When a customer slides the carriage off its rail, the 2 mm balls on the open side of each raceway must stay in. The piece that keeps them there also has to lift them out of the rail's groove at each end. One serves each row, so we need 400,000 a year.

Sideways distances count from the rail's mid-plane, lengths from the block's end faces, which are 18.9 mm apart. The balls' centres run 4.9 out. The block's lips stand at 4.85 out, 1.02 above and below that line. The rail leaves a channel 0.7 wide, centred on the same height, with its root at 3.35 out. Beyond each end face the balls turn away from the rail on a radius of 1.6 mm, dipping by 14°. An end cap 4 mm thick can be slotted and drilled to hold your piece, which goes in lengthwise before the second cap.

The balls run past at up to 1 m/s and only brush it, in grease.

A bent wire fits a channel this narrow and needs no tool beyond a wire former. Stainless spring steel 301 springs back if a ball presses on it.

I choose 0.4 mm wire, centred 3.65 mm out. That leaves 0.05 mm to the balls, 0.1 mm to the channel's root and 0.15 mm to each flank. The gap from wire to block lip is 1.38 mm, so a 2 mm ball stays in.

At each end face the wire curves outward on a radius of 2.85 mm. This is the balls' turning radius plus the 1.25 mm between ball centre and wire, so the ramp starts along their path. After 50° the cap can take over. The wire then bends back on a 0.8 mm radius into a straight tail of 1.1 mm. The tail ends 3.9 mm from the block, inside the cap, and lies parallel to the rail, so the cap pushes straight on.

All four bends lie in one plane, and both ends are alike.

The model, in CadQuery:

```python
"""Retainer wire. Straight along the loaded balls; each end follows the turn, then bends back into a tail.

x = 0 is midway between the block's end faces. y = 0 is the centre of the straight wire, WIRE_Y out from the rail's mid-plane; y points away from the rail.
"""

import math

import cadquery as cq

BALL_Y = 4.9
TURN_R = 1.6
BLOCK_L = 18.9
WIRE_D = 0.4
WIRE_Y = 3.65
WIRE_ANGLE, WIRE_BEND_R, WIRE_TAIL = 50, 0.8, 1.1
WIRE_TURN_R = BALL_Y + TURN_R - WIRE_Y

run = math.sin(math.radians(WIRE_ANGLE))
rise = 1 - math.cos(math.radians(WIRE_ANGLE))

path = (
    cq.Workplane("XY")
    .hLine(BLOCK_L / 2)
    .tangentArcPoint((WIRE_TURN_R * run, WIRE_TURN_R * rise))
    .tangentArcPoint((WIRE_BEND_R * run, WIRE_BEND_R * rise))
    .hLine(WIRE_TAIL)
    .wire()
)

wire = (
    cq.Workplane("YZ")
    .circle(WIRE_D / 2)
    .sweep(path)
    .mirror("YZ", union=True)
)

result = wire
```
